Two rods keep a robot's tool level. At the elbow they meet on a crank, which must hold their pins at a fixed angle. 600 are needed a year, for a dusty factory.

Seen from the outer side, the pins lie 220 mm and 192 mm from the crank's axis, the nearer one 79 degrees clockwise from the other. Depths are measured outward from the rods' middle plane.
- Crank axis: two taper roller bearings, 35 × 62 × 18, back to back, filling 44 to 83 with 3 mm between them. Their outer rings must be held apart.
- Arm's flange: 116 mm across, ends at 42.
- Rod eyes: 52 mm across; the crank's faces beside them stand at 13.
- Rod pins: 20 mm shank, 44 long from that face to a 40 mm flange, which has three holes for M4 on a 31 circle.

In a fault the shorter leg's rod pulls with 7.1 kN, at 24 degrees to the leg.

The rods pull 58 mm to one side of the legs, so the legs bend sideways as well as in their own plane. I make them solid, 26 mm thick. At the clamping hole in the short leg, the sideways moment is 7.1 kN × cos 24° × 58 mm = 376 N m. Over a section about 44 × 26 mm that gives some 76 MPa. Bending in the leg's own plane and twist bring it to about 105 MPa, just under two thirds of the yield strength of A356-T6, some 165 MPa when sand cast.

Solid legs also let it be sand cast flat without a core. Bosses reach down to the rod eyes. Each is bored 20 mm for its pin and recessed 42 mm across, 15 mm deep, for the pin's flange.

Both bearings share one bore through an 86 mm hub, so they are in line. A circlip groove in the middle gives their outer rings a common stop. The bore is 0.03 mm under size for a press fit.

A 6.6 mm hole through each leg screws the casting down for milling.

CAD program (CadQuery, mm):

```python
"""Bell crank."""

from math import acos, cos, degrees, radians, sin, tan
import cadquery as cq

LOWER_LEG, LOWER_LEG_ANGLE = 220, 17.5  # turret post and bell crank, alike so that the rod runs truly parallel to the arm
UPPER_LEG, UPPER_LEG_ANGLE = 192, 96.5  # bell crank and wrist lug, alike so that the flange stands level and not tilted with the forearm
ROD_Y = 110  # middle plane of both rods
DRAFT = 1.2
PITCH = {3: 0.5, 4: 0.7, 5: 0.8, 6: 1, 8: 1.25, 10: 1.5, 12: 1.75}
CLEAR = {3: 3.4, 4: 4.5, 5: 5.5, 6: 6.6, 8: 9, 10: 11, 12: 13.5}
LEAD_IN = 0.5
PRESS = 0.03  # a bearing's seat in aluminium, N7

CRANK_BEARING_OUTSIDE, CRANK_BEARING_WIDTH = 62, 18  # 32007
CRANK_CLIP_GROOVE, CRANK_CLIP_T = 65, 3
CRANK_NEAR = 154
CRANK_FAR = 182
CRANK_CLIP_Y, CRANK_HUB_FAR = CRANK_NEAR + CRANK_BEARING_WIDTH, CRANK_NEAR + 2 * CRANK_BEARING_WIDTH + CRANK_CLIP_T
CRANK_HUB_R, CRANK_LEG_T, CRANK_LEG_R = 43, 26, (36, 19)
CRANK_BOSS_R = 26
EYE_W = 24
LUG_GAP = 1
PIN_D = 20
PIN_CIRCLE = 31
PIN_RECESS_D = 42
LONG_PIN = 44
LUG_FAR_SIDE = ROD_Y + EYE_W / 2 + LUG_GAP


def polar(r, angle, centre=(0, 0)):
    return centre[0] + r * cos(radians(angle)), centre[1] + r * sin(radians(angle))


def turned(profile, at=(0, 0)):
    """Revolves (radius, y) points about an axis along y through a place in x and z."""
    return cq.Workplane("XY").polyline(profile).close().revolve(360, (0, 0, 0), (0, 1, 0)).translate((at[0], 0, at[1]))


CRANK_PARTING = (CRANK_NEAR + CRANK_FAR) / 2
CRANK_LEGS = [(LOWER_LEG, LOWER_LEG_ANGLE), (UPPER_LEG, UPPER_LEG_ANGLE)]
CRANK_SEAT_D = CRANK_BEARING_OUTSIDE - PRESS  # two taper roller bearings, back to back, carry the rods' overhang


def drafted_disc(r, y0, y1, at=(0, 0)):
    """A round boss from y0 to y1, widest at the parting."""
    slope = tan(radians(DRAFT))
    return turned([(0, y0), (r - (CRANK_PARTING - y0) * slope, y0), (r, CRANK_PARTING), (r - (y1 - CRANK_PARTING) * slope, y1), (0, y1)], at)


def crank_legs(blend=30):
    """Both legs as one outline, with its corners rounded, and with draft to both sides."""
    hub_r, tip_r = CRANK_LEG_R
    upper_r = hub_r - 1
    lower_tip, upper_tip = [polar(*leg) for leg in CRANK_LEGS]
    lower_spread = degrees(acos((hub_r - tip_r) / LOWER_LEG))
    upper_spread = degrees(acos((upper_r - tip_r) / UPPER_LEG))

    # directions square to the legs' straight sides
    lower_out, lower_in = LOWER_LEG_ANGLE - lower_spread, LOWER_LEG_ANGLE + lower_spread
    upper_in, upper_out = UPPER_LEG_ANGLE - upper_spread, UPPER_LEG_ANGLE + upper_spread

    # centre of the rounding between the legs
    a, b = radians(lower_in), radians(upper_in)
    p, q = hub_r + blend, upper_r + blend
    inner = ((p * sin(b) - q * sin(a)) / sin(b - a), (q * cos(a) - p * cos(b)) / sin(b - a))

    # centre of the rounding between the upper leg's outer side and the hub's arc
    outer_angle = upper_out - degrees(acos(q / p))
    outer = polar(p, outer_angle)

    return (
        cq.Workplane("XZ", origin=(0, CRANK_PARTING, 0))
        .moveTo(*polar(hub_r, lower_out))
        .lineTo(*polar(tip_r, lower_out, lower_tip))
        .threePointArc(polar(tip_r, LOWER_LEG_ANGLE, lower_tip), polar(tip_r, lower_in, lower_tip))
        .lineTo(*polar(-blend, lower_in, inner))
        .threePointArc(polar(-blend, (lower_in + upper_in) / 2, inner), polar(-blend, upper_in, inner))
        .lineTo(*polar(tip_r, upper_in, upper_tip))
        .threePointArc(polar(tip_r, UPPER_LEG_ANGLE, upper_tip), polar(tip_r, upper_out, upper_tip))
        .lineTo(*polar(-blend, upper_out, outer))
        .threePointArc(polar(-blend, (upper_out + outer_angle) / 2, outer), polar(hub_r, outer_angle))
        .threePointArc(polar(hub_r, LOWER_LEG_ANGLE + 180), polar(hub_r, lower_out))
        .close()
        .extrude(CRANK_LEG_T / 2, taper=3)
        .mirror("XZ", (0, CRANK_PARTING, 0), union=True)
    )


def crank_body():
    body = crank_legs().union(drafted_disc(CRANK_HUB_R, CRANK_NEAR, CRANK_HUB_FAR))
    for leg in CRANK_LEGS:
        body = body.union(drafted_disc(CRANK_BOSS_R, LUG_FAR_SIDE, CRANK_FAR, polar(*leg)))
    return body


def hub_bore():
    """One bore, with a lead-in at each end."""
    r, groove_r = CRANK_SEAT_D / 2, CRANK_CLIP_GROOVE / 2
    groove_end = CRANK_CLIP_Y + CRANK_CLIP_T + 0.1
    return turned([
        (0, CRANK_NEAR),
        (r + LEAD_IN, CRANK_NEAR),
        (r, CRANK_NEAR + LEAD_IN),
        (r, CRANK_CLIP_Y),
        (groove_r, CRANK_CLIP_Y),  # both cups stop on one circlip
        (groove_r, groove_end),
        (r, groove_end),
        (r, CRANK_HUB_FAR - LEAD_IN),
        (r + LEAD_IN, CRANK_HUB_FAR),
        (0, CRANK_HUB_FAR),
    ])


def pin_seat(at):
    """A rod pin's recess and bore."""
    r, recess_r, floor = PIN_D / 2, PIN_RECESS_D / 2, LUG_FAR_SIDE + LONG_PIN
    return turned([
        (0, LUG_FAR_SIDE),
        (r, LUG_FAR_SIDE),
        (r, floor - LEAD_IN),
        (r + LEAD_IN, floor),
        (recess_r, floor),
        (recess_r, CRANK_FAR - LEAD_IN),
        (recess_r + LEAD_IN, CRANK_FAR),
        (0, CRANK_FAR),
    ], at)


def pin_threads(at, d=4, depth=9):
    """The threads for a rod pin's flange, and their core holes."""
    floor = cq.Workplane("XZ", origin=(at[0], LUG_FAR_SIDE + LONG_PIN, at[1]))
    places = floor.polarArray(PIN_CIRCLE / 2, 180, 360, 3)
    threads = places.circle(d / 2).extrude(depth)
    cores = (
        cq.Workplane("XZ", origin=(at[0], LUG_FAR_SIDE + LONG_PIN, at[1]))
        .polarArray(PIN_CIRCLE / 2, 180, 360, 3)
        .circle((d - PITCH[d]) / 2)
        .extrude(depth + 3 * PITCH[d])
    )
    return threads.union(cores)


crank = crank_body().cut(hub_bore())
for leg in CRANK_LEGS:
    crank = crank.cut(pin_seat(polar(*leg))).cut(pin_threads(polar(*leg)))

# it is screwed down by them for milling
fixture_holes = (
    cq.Workplane("XZ", origin=(0, CRANK_PARTING + CRANK_LEG_T / 2 + 1, 0))
    .pushPoints([polar(0.6 * length, angle) for length, angle in CRANK_LEGS])
    .circle(CLEAR[6] / 2)
    .extrude(CRANK_LEG_T + 2)
)

result = crank.cut(fixture_holes)
```
